Your gear turns the hollow input sleeve of a robot's forearm drive. It fills the 40 mm between two ball bearings on that sleeve; the front bearing's face is the datum.

- Sleeve: 60 mm in diameter, with a key 6 wide and 25 long that stands 2.5 mm proud.
- Bearings: inner rings 65.8 mm across outside, outer rings 72.2 mm across inside. The gear locates the inner rings and must never touch the outer ones.
- Pinion: module 1.5, 26 teeth, 20°, centre distance 85.5 mm, teeth from 16 to 38 mm behind the datum.
- Housing bore round the gear: 142 mm.

The pinion brings 15 N m at peak, in both directions, and the gear turns at up to 890 rpm in grease. Play should be small. We build 400 a year.

The centre distance asks for a pitch diameter of 132 mm, so 88 teeth. The tip is 135 mm across and clears the housing by 3.5 mm. The teeth are 18 mm wide, from 18 to 36 mm, inside the pinion's 22, so the full width always meshes.

The tooth load is 15 N m / 19.5 mm = 770 N, reversing. 16MnCr5 is hobbed and case hardened, and the flanks and bore are ground to run true on the sleeve.

Both ends have a nose 70 mm across. That covers the inner ring and stays 1.1 mm inside the outer one. It also leaves 2 mm of steel over the keyway's corners. Between front nose and teeth the hub grows to 80 mm, starting 2 mm behind the bearing.

The key transmits 51 N m, 1.7 kN at the sleeve's surface. On 19 × 2.5 mm of flank that is 36 MPa.

The part in CadQuery (millimetres):

```python
"""J4 centre gear."""

import math
import cadquery as cq

KEYWAY = {14: (5, 3, 2.3), 17: (5, 3, 2.3), 19: (6, 3.5, 2.8), 35: (10, 5, 3.3), 60: (6, 3.5, 2.8), 100: (10, 5, 3.3)}

R4_LENGTH = 72
MODULE, TEETH, WIDTH = 1.5, 88, 18
BACKLASH = 0.08  # off each tooth
BORE, BEARING_OUTSIDE = 60, 78
ABUTMENT = 70
J4_X = 268
J4_GEAR_X = 162
J4_BEARING_X = J4_GEAR_X - 4


def bore_profile(diameter, start, end, lead=0.5):
    r = diameter / 2
    return [(r + lead, start), (r, start + lead), (r, end - lead), (r + lead, end)]


def tooth_outline(plane, module, teeth):
    """Involute teeth of 20 degrees, one of them on +x."""
    pitch, pressure = module * teeth / 2, math.radians(20)
    base, tip, root = pitch * math.cos(pressure), pitch + module, pitch - 1.25 * module

    def half_angle(r):
        rolled = math.acos(min(base / r, 1))
        return (math.pi * module / 2 - BACKLASH) / (2 * pitch) + math.tan(pressure) - pressure - math.tan(rolled) + rolled

    def at(r, angle):
        return (r * math.cos(angle), r * math.sin(angle))

    step, form = 2 * math.pi / teeth, max(base, root + 0.3 * module)
    radii = [form + (tip - form) * k / 4 for k in range(5)]
    foot = min(half_angle(form) + 0.22 * module / root, 0.47 * step)
    sketch = plane
    for k in range(teeth):
        middle = k * step
        up, down = (
            [at(root, middle + side * foot)] + [at(r, middle + side * half_angle(r)) for r in radii]
            for side in (-1, 1)
        )
        sketch = sketch.lineTo(*up[0]) if k else sketch.moveTo(*up[0])
        sketch = (
            sketch.spline(up[1:], includeCurrent=True)
            .lineTo(*down[-1])
            .spline(down[-2::-1], includeCurrent=True)
        )
    return sketch.close()


J4_HUB_X = J4_X - R4_LENGTH + 2  # the J4 centre gear points backward from here

start = J4_HUB_X - J4_GEAR_X - WIDTH  # the teeth run from start to end
end = start + WIDTH
length = J4_HUB_X - J4_BEARING_X
root = MODULE * (TEETH / 2 - 1.25)

# Its hub fills the room between the inner rings of two bearings, and its noses keep a soft core over the keyway.
nose, hub = ABUTMENT / 2, BEARING_OUTSIDE / 2 + 1
outside = [
    (nose, 0), (nose, 2), (hub, 2), (hub, start),
    (root - 1, start), (root - 1, end), (nose, end), (nose, length),
]
inside = bore_profile(BORE, 0, length)
body = cq.Workplane("XZ").polyline(outside + inside[::-1]).close().revolve(360, (0, 0, 0), (0, 1, 0))

toothed_ring = (
    tooth_outline(cq.Workplane("XY", origin=(0, 0, start)), MODULE, TEETH)
    .moveTo(0, 0)
    .circle(root - 2)
    .extrude(WIDTH)
)

key_width, _, key_depth = KEYWAY[BORE]
hub_keyway = cq.Workplane("XY").box(BORE / 2 + key_depth, key_width, length, centered=(False, True, False))

result = body.union(toothed_ring).cut(hub_keyway)
```
